The last piece of a robot arm presents the standard tool face ISO 9409-1-50-4-M6: a 63 mm boss 6.5 high, a 31.5 mm recess and a 6 mm pin hole both 6.2 deep, and four M6 threads 8 deep on a 50 mm circle, 45° from the pin hole. Behind it, 11.5 mm from the tool face, is the arm's hollow head, with a 62 mm bore, an O-ring in the chamfer of that bore, and eight M3 threads on a 70.5 mm circle, the first 22.5° from the pin hole. A lamp ring of 82 mm outer diameter ends at the same plane and must be covered. Inside, a circuit board needs three M3 threads on a 50 mm circle, at 70°, 180° and 290° from the pin hole. Tools weigh up to 12 kg, and stops bring 82 N m of tilt. Splashes must stay out. 600 a year.

The standard fixes the front, so the work lies in fitting everything else into 14 mm. The M6 threads are only 8 mm deep and tools are changed often, so I choose 7075-T6 for its strong threads. At 82 N m the worst one is pulled with 2 x 82 / (4 x 0.025) = 1.6 kN. The piece is turned, then drilled.

Behind the boss a rim of 82 mm, 5 thick, covers the lamp ring and takes the eight M3 screws. Their heads sink 2.5 mm into counterbores just outside the boss, clear of any tool. A 2.5 mm pilot enters the 62 mm bore and centres the flange, and the corner beside it squeezes the O-ring.

All threads are blind, so no hole leads through to the electronics. The board's three threads come from behind and stand between the M6 holes.

The part in CadQuery (millimetres):

```python
"""Tool flange. The tool face lies at z = -51.2 and looks along -z, so the arm's head is on the +z side; the pin hole is on +x."""

import math
import cadquery as cq

FLANGE_REACH = 113.2  # J5 to the tool face
SLIP = 0.02
EDGE = 0.3  # broken edge
PITCH = {3: 0.5, 6: 1}
CLEARANCE = {3: 3.4}

PORT_Z = 62
TOOL_Z = PORT_Z - FLANGE_REACH
TOOL_CIRCLE, TOOL_BOSS, TOOL_BOSS_HEIGHT, TOOL_RECESS, TOOL_RECESS_DEPTH = 50, 63, 6.5, 31.5, 6.2  # ISO 9409-1-50-4-M6
HEAD_Z = TOOL_Z + TOOL_BOSS_HEIGHT + 5
HEAD_BORE = 62
HEAD_CIRCLE = 70.5
HEAD_PILOT = 2.5
LIGHT_RING = (39, 41, 10)  # radii and height
TOOL_BOARD_CIRCLE = 50
TOOL_BOARD_ANGLES = (70, 180, 290)


def blind_hole(places, d, depth, drill, drill_depth):
    """Cutters for like holes with a drilled end, one at each point of the workplane."""
    tool = (
        cq.Workplane("XZ")
        .polyline([(0, 0), (d / 2, 0), (d / 2, -depth), (drill / 2, -depth),
                   (drill / 2, -drill_depth), (0, -drill_depth - 0.3 * drill)])
        .close()
        .revolve(360, (0, 0, 0), (0, 1, 0))
        .val()
    )
    return places.eachpoint(lambda place: tool.moved(place), True)


def tapped_hole(places, d, depth):
    return blind_hole(places, d, depth, d - PITCH[d], depth + 1.6 * PITCH[d])


def face_down(z):
    """A workplane on a face that looks along -z."""
    return cq.Workplane(cq.Plane(origin=(0, 0, z), xDir=(1, 0, 0), normal=(0, 0, -1)))


boss, rim, pilot = TOOL_BOSS / 2 - 0.01, LIGHT_RING[1], HEAD_BORE / 2 - SLIP
recess = TOOL_RECESS / 2
rim_z = TOOL_Z + TOOL_BOSS_HEIGHT
top_z = HEAD_Z + HEAD_PILOT

flange = (
    cq.Workplane("XZ")
    .polyline([
        (0, TOOL_Z + TOOL_RECESS_DEPTH), (recess, TOOL_Z + TOOL_RECESS_DEPTH),
        (recess, TOOL_Z + 1), (recess + 1, TOOL_Z),
        (boss - 1, TOOL_Z), (boss, TOOL_Z + 1),
        (boss, rim_z), (rim - 1.5, rim_z), (rim, rim_z + 1.5),
        (rim, HEAD_Z), (pilot, HEAD_Z),
        (pilot, top_z - EDGE), (pilot - EDGE, top_z), (0, top_z),
    ])
    .close()
    .revolve(360, (0, 0, 0), (0, 1, 0))
)

# tool threads
flange = flange.cut(tapped_hole(face_down(TOOL_Z).polarArray(TOOL_CIRCLE / 2, 45, 360, 4), 6, 8))

# tool dowel
flange = flange.cut(blind_hole(face_down(TOOL_Z).pushPoints([(TOOL_CIRCLE / 2, 0)]),
                               6.01, TOOL_RECESS_DEPTH, 5.75, TOOL_RECESS_DEPTH + 0.6))

# head screws
flange = (
    flange.copyWorkplane(face_down(rim_z))
    .polarArray(HEAD_CIRCLE / 2, 22.5, 360, 8)
    .cboreHole(CLEARANCE[3], 6, 2.5)
)

# board threads
board_points = [
    (TOOL_BOARD_CIRCLE / 2 * math.cos(math.radians(angle)), TOOL_BOARD_CIRCLE / 2 * math.sin(math.radians(angle)))
    for angle in TOOL_BOARD_ANGLES
]
flange = flange.cut(tapped_hole(cq.Workplane("XY", origin=(0, 0, top_z)).pushPoints(board_points), 3, 6.5))

result = flange
```
